- Outer half of a toy robot's right forearm. With an inner half it clasps the upper arm at the elbow and the hand at the wrist.
- Datum: elbow axis and the forearm's middle plane; x inward, y rearward, z up with the forearm hanging. This half lies on -x.
- Upper arm: a lug 15 mm thick and 10 mm in radius, with a hole on the axis that narrows from 6.43 mm in the middle to 6.27 mm at the faces; above it a bar 14 mm wide. From 14 mm above the axis the bar is 14.4 mm wide and 15.8 mm thick, with ribs 0.8 mm high on its outer face.
- The elbow must bend from 0 to 95°, stop there, and hold any pose with about 0.05 N m.
- Hand: a wrist of 13 x 14 mm (x, y) with a flange of 16 x 18 mm between z -38.8 and -37.2.
- Inner half: screws of 2.6 x 8 mm come through it on the elbow axis and at y 6, z -27, where it has a 5.6 mm socket. On the elbow axis an 8.2 mm tube under the screw's head bears on the lug.
- Posed by children, many times a day.
- 100,000 a year.

Holding a pose takes friction, and one screw can supply it. A post about 6 mm thick runs from this half through the lug and stops 0.4 mm short of its far face. The screw in the post's end therefore squeezes the lug instead of closing on the post. A ring of 14.6 mm outside and 11.85 mm inside bears on the lug, at a mean radius of 6.6 mm. On the lug's other face the inner half's tube, right under the screw's head, takes most of the squeeze, at a mean radius of 3.6 mm. At a friction of 0.3, a squeeze of 50 / (0.3 x (6.6 + 3.6)) = 16 N gives 0.05 N m.

The edges of the shell's mouth meet the bar at 0 and 95°, so the stops cost no extra piece. At the cuff an opening lets the wrist through and holds its flange inside.

The half is moulded in ABS with 2 mm walls, and 2.8 mm under the raised panel. The band round the cuff is drawn 3.2 to 4 mm thick, because the room inside doesn't follow it; it would show sink marks and cool slowly. Before the half is made, the room must be widened there to leave 2 mm. The cuff's end wall stays 3 mm thick, since the hand's flange rests on it. Post, ring and the second screw's post all point along x, the way the mould opens.

The model, in CadQuery:

```python
"""Right forearm outer. It is drawn on +x and mirrored at the end, so that outward is -x."""

import math
import cadquery as cq

WALL = 2
DRAFT, CORE_DRAFT, PIN_DRAFT = 1.5, 0.7, 0.6
PLAY, GAP, FAR = 0.2, 0.1, 45
TAKE_UP = 0.4  # left between the posts of a friction pivot, so that its screw squeezes the cheeks
PILOT = 2.1
POST_D = 5.4
SPIGOT = 1.4


def toward(at, distance, degrees):
    return at[0] + distance * math.cos(math.radians(degrees)), at[1] + distance * math.sin(math.radians(degrees))


BAR_X = 7.9
BAR_W = 14.4
LUG_X = 7.5
ELBOW_POST = 6
ELBOW_RANGE = (0, 95)
FOREARM = (0.12, (0.2, 0.2, 0.55, 0.55), (
    (-41, -13, 14, 13.5), (-33, -14, 15, 14), (-20, -17, 16, 15.5), (-8, -19, 16, 16.5),
    (4, -17, 15, 16.5), (12, -11, 12, 15), (15, -4, 6, 12.5)))
CUFF = (0.14, (0.2, 0.2, 0.55, 0.55), ((-42, -15, 15.5, 14.8), (-33, -15.7, 16.2, 15.4)))
FOREARM_PANEL = [(-9, 3), (-8, -12), (-4, -22), (-5, -33), (8, -33), (9, -14), (9, 3)]
FOREARM_DIMPLES, RING_R, RING_X, FOREARM_SCREW = [(2, -17 - 5 * k) for k in range(3)], 9.5, 17.8, (6, -27)
WRIST_SIZE = (13, 14)


def eased(rows, count):
    """Rows at even steps along the smooth line that the given rows steer."""
    for _ in range(4):
        cuts = [[u + f * (v - u) for u, v in zip(a, b)] for a, b in zip(rows, rows[1:]) for f in (0.25, 0.75)]
        rows = [rows[0], *cuts[1:-1], rows[-1]]
    run = [0]
    for a, b in zip(rows, rows[1:]):
        run.append(run[-1] + math.dist(a[:4], b[:4]))
    out = []
    for s in (run[-1] * i / (count - 1) for i in range(count)):
        k = max(k for k in range(len(rows) - 1) if run[k] <= s)
        out.append([u + (s - run[k]) / (run[k + 1] - run[k]) * (v - u) for u, v in zip(rows[k], rows[k + 1])])
    return out


def edge_at(fine, column, way, at, grow):
    """One edge of the outline at a place, moved out by grow square to itself."""
    reach = []
    for a, b in zip(fine, fine[1:]):
        slope = (b[column] - a[column]) / (b[0] - a[0])
        foot = min(max(at + grow * way * slope / math.hypot(1, slope), a[0]), b[0])
        if abs(foot - at) <= abs(grow) + 1e-9:
            reach.append(way * (a[column] + slope * (foot - a[0])) + math.copysign(math.sqrt(max(grow ** 2 - (foot - at) ** 2, 0)), grow))
    return way * (max(reach) if grow > 0 else min(reach))


def soft_edge(poles):
    """A smooth edge steered by poles: parabolas that meet halfway between them."""
    spans = len(poles) - 2
    ends = [poles[0], *((poles[k] + poles[k + 1]) * 0.5 for k in range(1, spans)), poles[-1]]
    points, parameters = [], []
    for k in range(spans):
        for f in (0, 0.05, 0.2, 0.8, 0.95):  # close together where the curvature jumps
            points.append(ends[k] * (1 - f) ** 2 + poles[k + 1] * (2 * f * (1 - f)) + ends[k + 1] * f ** 2)
            parameters.append(float(k + f))
    return cq.Edge.makeSpline([*points, poles[-1]], parameters=[*parameters, float(spans)])


def skin(form, grow=0.0):
    """The +x side of a sculpted body, grown or shrunk by grow. It stands on its parting plane; a room runs 1 beyond."""
    soft, bevels, rows = form
    rows = [(*row, *bevels) for row in rows]
    fine, lean, wires = eased(rows, 120), math.tan(math.radians(DRAFT)), []
    first, last = rows[0][0] - min(grow, 0), rows[-1][0] + min(grow, 0)
    for at, *sizes, c0, c1, s0, s1 in eased(rows, 3 * len(rows) - 3):
        share = (at - rows[0][0]) / (rows[-1][0] - rows[0][0])
        at = first + share * (last - first)
        u0, u1, h = (edge_at(fine, column, way, at, grow) for column, way in ((1, -1), (2, 1), (3, 1)))
        runs, feet = [], []
        for c, s, moved in ((c0, s0, sizes[0] - u0), (c1, s1, u1 - sizes[1])):
            run, rise = c * (sizes[1] - sizes[0]), (1 - s) * sizes[2]
            half = math.atan2(rise, run) / 2
            runs.append(max(run + moved * (1 - math.tan(half)), 0.3))
            feet.append(min(max(h - rise - (h - sizes[2]) * (1 - math.tan(math.pi / 4 - half)), 0.15 * h), h - 0.3))
        fit = min(1, 0.92 * (u1 - u0) / sum(runs))
        corners = [(u0 - lean, -1), (u0 + lean * feet[0], feet[0]), (u0 + fit * runs[0], h),
                   (u1 - fit * runs[1], h), (u1 - lean * feet[1], feet[1]), (u1 + lean, -1)]
        poles = [(a[0] + f * (b[0] - a[0]), a[1] + f * (b[1] - a[1]))
                 for a, b in zip(corners, corners[1:]) for f in (soft, 1 - soft)]
        poles = [cq.Vector(w, u, at + lean * (1 - 2 * share) * w) for u, w in (corners[0], *poles[1:-1], corners[-1])]
        wires.append(cq.Wire.assembleEdges([soft_edge(poles), cq.Edge.makeLine(poles[-1], poles[0])]))
    body = cq.Workplane(obj=cq.Solid.makeLoft(wires))
    return body if grow < 0 else body.intersect(cq.Workplane().box(60, 100, 200, centered=(False, True, True)))


def rod(at, d, start, end, draft):
    """A round boss or core pin along x, d across at start and widening toward end by its draft."""
    length = abs(end - start)
    return cq.Workplane(obj=cq.Solid.makeCone(
        d / 2, d / 2 + length * math.tan(math.radians(draft)), length,
        cq.Vector(start, *at), cq.Vector(math.copysign(1, end - start), 0, 0)))


def bore(at, d, mouth, end):
    """A cored hole, d across at its mouth and narrowing toward its end."""
    return rod(at, d, mouth, end, -PIN_DRAFT)


def tube(at, d, inside, start, end):
    return rod(at, d, start, end, CORE_DRAFT).cut(bore(at, inside, start, end))


def turned(profile):
    """A profile of (radius, place) revolved about the x axis."""
    return cq.Workplane("XY").polyline([(x, r) for r, x in profile]).close().revolve(360, (0, 0, 0), (1, 0, 0))


def ring_groove(outer, inner, floor):
    return turned([(inner + 0.3, floor), (outer - 0.3, floor), (outer, floor + 0.7),
                   (outer, floor + 2), (inner, floor + 2), (inner, floor + 0.7)])


def elbow_opening():
    """The mouth's two edges stop the elbow."""
    half, fold = BAR_W / 2 - PLAY + 0.05, 90 + ELBOW_RANGE[1]
    edge = toward((0, 0), half, fold + 90)
    return (
        cq.Workplane("YZ", origin=(-2, 0, 0))
        .polyline([(half, 0), (half, 30), (-30, 30), toward(edge, 30, fold), edge]).close()
        .offset2D(0.08, "intersection")
        .extrude(BAR_X + 3, taper=CORE_DRAFT)
    )


def wrist_opening():
    w, d = WRIST_SIZE
    return (
        cq.Workplane("YZ", origin=(-2, 0, 0))
        .center(0, -43)
        .rect(d + 2 * GAP, 14)
        .extrude(w / 2 + GAP + 2, taper=CORE_DRAFT)
    )


def forearm_half():
    """The half on +x. The elbow's screw draws both cheeks onto the upper arm."""
    panel = cq.Workplane("YZ", origin=(10, 0, 0)).polyline(FOREARM_PANEL).close().extrude(FAR - 10)
    shell = (
        skin(FOREARM)
        .union(skin(CUFF))
        .union(skin(FOREARM, 0.8).intersect(panel))
        .union(turned([(0, 12), (RING_R + 1.5, 12), (RING_R + 1, RING_X - 1.3), (RING_R, RING_X), (0, RING_X)]))
    )

    # the room inside, around the post that the thread bites into
    shell = (
        shell
        .cut(skin(FOREARM, -WALL).cut(tube(FOREARM_SCREW, POST_D, PILOT, -SPIGOT, FAR)))
        .cut(rod((0, 0), 2 * RING_R - 2, RING_X - WALL - 0.3, 11, DRAFT))
        .cut(elbow_opening())
        .cut(wrist_opening())
    )

    # the elbow's lug and post
    lug = rod((0, 0), 14.6, LUG_X, RING_X - 1, CORE_DRAFT).cut(rod((0, 0), 11.6, RING_X, LUG_X - 1, CORE_DRAFT))
    shell = (
        shell
        .union(lug)
        .union(rod((0, 0), ELBOW_POST - 0.2, TAKE_UP - LUG_X, RING_X - 1, 0.6))
        .cut(bore((0, 0), PILOT + 0.05, -LUG_X, 14))
    )

    dimples = cq.Workplane("YZ", origin=(10, 0, 0)).pushPoints(FOREARM_DIMPLES).circle(1.3).extrude(FAR - 10)
    shell = (
        shell
        .cut(dimples.cut(skin(FOREARM, 0.2)))
        .cut(ring_groove(3.6, 2.2, RING_X - 0.5))
        .cut(ring_groove(RING_R - 1.3, RING_R - 3.1, RING_X - 0.5))
    )

    # the post's spigot locates the halves
    return shell.union(tube(FOREARM_SCREW, POST_D, PILOT, -SPIGOT, 0))


result = forearm_half().mirror("YZ")
```
